Background: the third reduction of a small servo is the most heavily loaded mesh for its size. This wheel is the large gear in it. Heights are from the top face of the output wheel underneath; mm.
- Meshes with a hardened-and-tempered steel pinion of 12 teeth, module 0.3, 25 degrees, shift +0.2, at 9.0 centres, toothed up to 2.35. Ratio 4:1.
- Passes 0.26 N m at stall to a coaxial steel pinion, whose hub is Ø5.03 with tooth stumps round it, from 0.3 to 2.4.
- On the far side, 11.0 from its axis, stands a Ø6.8 shaft that it must not touch.
- A bearing bush begins at 2.55.
- About 160 rpm, greased. 30,000 a year.

With 12 teeth on the pinion, 4:1 means 48 here, shifted by -0.2 to keep 9.0 mm centres. The tips come to 14.9 mm. That leaves 0.16 mm to the output shaft, so a coarser tooth at this ratio has no room.

Tooth load is 0.26 / 0.0072 = 36 N, with a little more at the pinion through friction. The pinion's flanks are tightly curved and would dent brass, so this wheel is pre-hardened 42CrMo4 too.

Height is short. I make the face 2.0 mm, nearly all that fits between the output wheel and the bush once the gear has its end play. The shape is a plain disc, turned from bar and hobbed. Its 5.0 mm bore is pressed over the 5.03 mm hub, and chamfers on both edges start the press straight.

The model, in build123d:

```python
"""Third wheel. Origin: the middle of its underside, 0.3 above the top face of the output wheel."""

import math
from collections import namedtuple
from build123d import *

ON_BASE = (Align.CENTER, Align.CENTER, Align.MIN)
Teeth = namedtuple("Teeth", "module count shift pressure_angle backlash")
THIRD_WHEEL = Teeth(0.3, 48, -0.2, 25, 0.015)
EDGE = 0.15
FINAL_HUB_D = 5
THIRD_FACE = 2


def tip_d(teeth):
    return teeth.module * (teeth.count + 2 + 2 * teeth.shift)


def root_d(teeth):
    return teeth.module * (teeth.count - 2.5 + 2 * teeth.shift)


def toothed(teeth):
    """Outline of an involute spur gear, with a tooth on +X."""
    alpha = math.radians(teeth.pressure_angle)
    pitch, tip, root = teeth.module * teeth.count / 2, tip_d(teeth) / 2, root_d(teeth) / 2
    base = pitch * math.cos(alpha)
    thickness = teeth.module * (math.pi / 2 + 2 * teeth.shift * math.tan(alpha)) - teeth.backlash

    def flank(r, tooth, side):
        roll = math.acos(base / max(r, base))
        half = thickness / (2 * pitch) + math.tan(alpha) - alpha - math.tan(roll) + roll
        angle = 2 * math.pi * tooth / teeth.count + side * half
        return r * math.cos(angle), r * math.sin(angle)

    foot = base if base > root + 0.1 * teeth.module else root
    with BuildSketch(mode=Mode.PRIVATE) as outline:
        with BuildLine():
            for k in range(teeth.count):
                for side in (-1, 1):
                    ThreePointArc(*(flank(r, k, side) for r in (foot, (foot + tip) / 2, tip)))
                    if foot > root:
                        Line(flank(root, k, side), flank(foot, k, side))
                ThreePointArc(flank(tip, k, -1), flank(tip, k, 0), flank(tip, k, 1))
                ThreePointArc(flank(root, k, 1), flank(root, k + 0.5, 0), flank(root, k + 1, -1))
        make_face()
    return outline.sketch


teeth = THIRD_WHEEL
face = THIRD_FACE
bore = FINAL_HUB_D

with BuildPart() as gear:
    extrude(toothed(teeth), face)
    Cylinder(bore / 2, face, align=ON_BASE, mode=Mode.SUBTRACT)
    chamfer([e for e in gear.edges().filter_by(GeomType.CIRCLE) if e.is_closed], EDGE)

result = gear.part
```
